Under each side of a driverless carrier's rear end box, a floor has to close the space where the motor cables come down, keeping out swarf and tying the walls together. Measured from the vehicle's centre line and from the rear face of the box's bulkhead, the inner wall's face is at 420 mm, the side wall's inner face at 735 mm, and the floor starts at the bulkhead. A swivel castor turns behind it: its axis is at 573 mm across and 387 mm back, and it sweeps a radius of 148 mm. The walls are 8 mm steel plate and end 25 mm above the hall floor, and nothing may hang below them. No unit stands on this floor. The line needs 40 a year.

Three sides of this floor are given by the walls and the bulkhead, and the castor decides the fourth. The castor's sweep comes forward to 387 - 148 = 239 mm from the bulkhead. The plate ends at 232 mm, which leaves 7 mm.

That makes a plain rectangle of 315 x 232 mm, laser-cut from S355. It is 8 mm thick like the walls, so it comes from the same plate and welds to them without a jump in thickness. It carries no unit, so it needs no holes. Welded along three edges, it keeps the walls square to each other. It keeps out swarf from below only: above the open edge the space stays open to the castor, and what the wheels throw forward lands on the plate. There the need is missed, and a 2 mm sheet must be added: upright on the plate, flush with the open edge, from wall to wall and up to the plate that carries the castor. Its two side flanges run 20 mm to the rear along the walls and are screwed to them, so that it comes off when cables are pulled; they stay about 200 mm from the castor's axis, clear of the 148 mm sweep. Until it is fitted, swarf has to be swept out there. The open edge is broken by 0.3 mm at 45 degrees, because a hand meets it when cables are pulled; this is ground on after cutting, and the program doesn't draw it.

CAD program (build123d, mm):

```python
"""Box floor, left side; the right one is turned over.
x runs from the vehicle's centre line and y to the rear, with the bulkhead's rear face at y = 1458. The underside is z = 0, 25 above the hall floor."""

from build123d import *

PLATE = 8
BULKHEAD_Y = 1450
BOX_X = 743
BOX_IN, BAY_Y = BOX_X - PLATE, BULKHEAD_Y + PLATE
REAR_BAY_X = 412
BOX_FLOOR_Y = 1690


def span(x0, x1, y0, y1, mode=Mode.ADD):
    with Locations(((x0 + x1) / 2, (y0 + y1) / 2)):
        Rectangle(abs(x1 - x0), abs(y1 - y0), mode=mode)


x0 = REAR_BAY_X + PLATE
x1 = BOX_IN
y0 = BAY_Y
y1 = BOX_FLOOR_Y
thickness = PLATE

with BuildPart() as plate:
    with BuildSketch():
        span(x0, x1, y0, y1)
    extrude(amount=thickness)

result = plate.part
```
